In a pool cleaner, a pipe that turns with the hose rests on the mouth of a fixed ASA tube, and this part is the bearing between them. Heights are from the tube's end face. The tube has a recess of 54.8 mm diameter and 3 mm depth, and is 57.3 mm across outside. The pipe's flange, 57.4 mm across, has a coned underside that stands 1.5 mm up at 52.4 mm diameter and rises outward at 6°.

A drive 51.7 mm wide must pass through when the owner lifts it out. A collar leaves 58.8 mm of room outside. The load is the drive's weight, under 3 N, at a few turns a minute in gritty, chlorinated water with no grease. Yearly need: 30,000.

With 3 N on about 380 mm² the pressure is below 0.01 MPa, so a plain ring is enough. I use acetal because it slides well on ASA when wet and hardly swells.

The passing drive fixes the bore at 52.4 mm, 0.35 mm clear on each side. A 54.5 mm spigot drops into the recess with 0.15 mm a side. It is 2.5 mm long, so it stops short of the bottom and the flange always seats on the tube's end.

That flange is 57.8 mm across. It is 1.5 mm thick at the bore, and its upper face rises at the same 6° as the pipe's, so the two meet on a surface and not on an edge. Nothing fastens the bush, since the pipe shuts it in, and it may turn with either side. A straight-pull mould parted under the flange makes it.

The part in build123d (millimetres):

```python
"""Neck bush. It lies in the fixed tube's mouth and carries the pipe's flange; the drive passes through it."""

import math
from build123d import *

FLANGE_SLOPE = math.tan(math.radians(6))  # of the bush's upper face and the pipe's underside
BUSH_BORE_R = 26.2
BUSH_SEAT_R = 27.4
BUSH_SPIGOT = 2.5
BUSH_T = 1.5
THRUST_R = 28.7


def outline(points, plane=Plane.XZ):
    """A closed polygon; on Plane.XZ its points are radius and height."""
    return plane * Face(Wire.make_polygon([(x, y, 0) for x, y in points]))


def dished(radius, start):
    """How far the swivel's cones rise from the radius start to that radius."""
    return (radius - start) * FLANGE_SLOPE


spigot, face = BUSH_SEAT_R - 0.15, lambda r: (r, BUSH_T + dished(r, BUSH_BORE_R))
with BuildPart() as bush:
    revolve(outline([(BUSH_BORE_R, -BUSH_SPIGOT), (spigot - 0.3, -BUSH_SPIGOT), (spigot, 0.5 - BUSH_SPIGOT), (spigot, 0),
                     (THRUST_R + 0.2, 0), face(THRUST_R + 0.2), face(BUSH_BORE_R + 0.3), (BUSH_BORE_R, BUSH_T - 0.3)]), Axis.Z)

result = bush.part
```
